An upright 8 mm steel rod carries the torch cable over a welding robot's forearm, and this part fixes the rod to the elbow housing. With the rod's axis as datum, the housing offers a flat milled pad 24 mm wide, from 22 mm ahead to 52 mm behind, with two M6 threads, 11 mm deep, 20 and 42 mm behind. The cable pulls the rod forward with 10.5 N m at its root. A fitter must be able to turn the rod into line and then lock it, and to take it out for service. Some 400 a year are wanted.

Turning the rod and then locking it suggests a slit clamp, which also leaves the rod plain. The block is milled from S235 bar, 20 mm wide, 70 long and 22 high, with an 8 mm reamed bore right through. A 1.5 mm slit runs from the front edge through the bore and 10 mm past its axis, so the two halves can bend. Two M5 screws, one above the other and 11 mm ahead of the rod, draw them together evenly over the height. The front edge lies 20 mm ahead of the rod, and the forward pull tips the block about it: the nearer M6 screw, 40 mm behind that edge, would see only 10.5 / 0.04 = 263 N by itself. Both M6 heads are sunk 6.5 mm. The block is deburred and blackened.

The part in build123d (millimetres):

```python
"""Hanger foot."""

from typing import NamedTuple
from build123d import *

STOCK = 2.5                         # machining stock on castings
LEAD_IN = 0.5                       # chamfer at bores and shaft ends
PITCH = {3: 0.5, 4: 0.7, 5: 0.8, 6: 1.0, 8: 1.25, 10: 1.5, 12: 1.75, 16: 2.0}
CLEAR = {3: 3.4, 4: 4.5, 5: 5.5, 6: 6.6, 8: 9, 10: 11, 12: 13.5}


def far(x): return Plane((x, 0, 0), (0, 1, 0), (1, 0, 0))


def above(z): return Plane((0, 0, z), (1, 0, 0), (0, 0, 1))


class Holes(NamedTuple):
    """Like holes in one face, whose normal points out of the metal."""
    face: Plane
    at: list
    d: float
    depth: float
    kind: str = "through"  # through, reamed, slot, tapped (blind) or tapped through
    sink: tuple = None     # counterbore: diameter, depth; with no depth, a countersink
    pitch: float = None    # of a fine thread

    def places(self, lift=0):
        return [Location(self.face) * Pos(x, y, lift) for x, y in self.at]


FOOT_SIZE, FOOT_H, FOOT_NOSE, FOOT_SLIT, FOOT_SCREWS = (20, 70), 22, 20, (1.5, 10), [(0, 20), (0, 42)]  # the hanger rod's clamp
HANGER_D = 8
FOOT_MOUNT = Holes(above(FOOT_H), FOOT_SCREWS, CLEAR[6], FOOT_H, sink=(11, 6.5))
FOOT_CLAMP = Holes(far(FOOT_SIZE[0] / 2), [(-11, FOOT_H / 4), (-11, 3 * FOOT_H / 4)], CLEAR[5], FOOT_SIZE[0] / 2 - 1)
FOOT_TAPS = Holes(far(-FOOT_SLIT[0] / 2), FOOT_CLAMP.at, 5, (FOOT_SIZE[0] - FOOT_SLIT[0]) / 2, "tapped through")


def turned(outside, inside=(), on=Plane.XY):
    """The half section of a round piece about the normal of a plane; a bore that stops short is blind."""
    first, last = outside[0][1], outside[-1][1]
    inside = list(inside) or [(0, first), (0, last)]
    back = [*([(0, last), (0, inside[-1][1])] if inside[-1][1] < last else []), *inside[::-1], *([(0, inside[0][1]), (0, first)] if inside[0][1] > first else [])]
    with BuildSketch(Plane(on.origin, on.x_dir, -on.y_dir)) as section:
        Polygon(*[(d / 2, z) for d, z in (*outside, *back)], align=None)
    return section.sketch


def lathe(outside, inside=(), on=Plane.XY, mode=Mode.ADD):
    revolve(turned(outside, inside, on), Axis(on.origin, on.z_dir), mode=mode)


def oblong(on, size, r=0, at=(0, 0)):
    with BuildSketch(on) as sketch:
        with Locations(at):
            RectangleRounded(*size, r) if r else Rectangle(*size)
    return sketch.sketch


def pad(sketch, on, length, taper=0, mode=Mode.ADD):
    """Extrudes a sketch along the normal of its plane."""
    face = sketch.face()
    extrude(face if face.normal_at().dot(on.z_dir) * length > 0 else -face, abs(length), taper=taper, mode=mode)


def block(on, size, length, r=0, at=(0, 0), taper=0, mode=Mode.ADD):
    pad(oblong(on, size, r, at), on, length, taper, mode)


def bore(on, d, depth, at=(0, 0), lead=0, over=STOCK + 1):
    """A bore or spot face, depth deep under the plane, cleared from over above it."""
    mouth = [(d, -lead), (d + 2 * lead, 0), (d + 2 * lead, over)] if lead else [(d, over)]
    lathe([(d, -depth), *mouth], on=Plane(on.from_local_coords(at), on.x_dir, on.z_dir), mode=Mode.SUBTRACT)


def drill(*groups, bought=False):
    """Cuts groups of holes. A blind thread has three pitches of core hole under it."""
    tools = []
    for h in groups:
        shape = [(h.d, -h.depth - (h.kind != "tapped" and not bought) * 1.5)]
        if h.kind == "tapped" and not bought:
            shape = [(h.d - PITCH[h.d], -h.depth - 3 * PITCH[h.d]), (h.d - PITCH[h.d], -h.depth), *shape]
        if h.sink:
            d, deep = h.sink
            shape += [(h.d, -deep), (d, -deep)] if deep else [(h.d, (h.d - d) / 2), (d, 0)]
        shape.append((shape[-1][0], 0 if bought else 1))
        tool = Solid.revolve(turned(shape).face(), 360, Axis.Z)
        tools += [place * tool for place in h.places()]
    if tools:
        add(tools, mode=Mode.SUBTRACT)


with BuildPart() as foot:
    block(above(0), FOOT_SIZE, FOOT_H, 3, (0, FOOT_SIZE[1] / 2 - FOOT_NOSE))
    block(above(0), (FOOT_SLIT[0], FOOT_NOSE + FOOT_SLIT[1]), FOOT_H, at=(0, (FOOT_SLIT[1] - FOOT_NOSE) / 2), mode=Mode.SUBTRACT)
    bore(above(FOOT_H), HANGER_D, FOOT_H, lead=LEAD_IN)
    drill(FOOT_MOUNT, FOOT_CLAMP, FOOT_TAPS)

result = foot.part
```
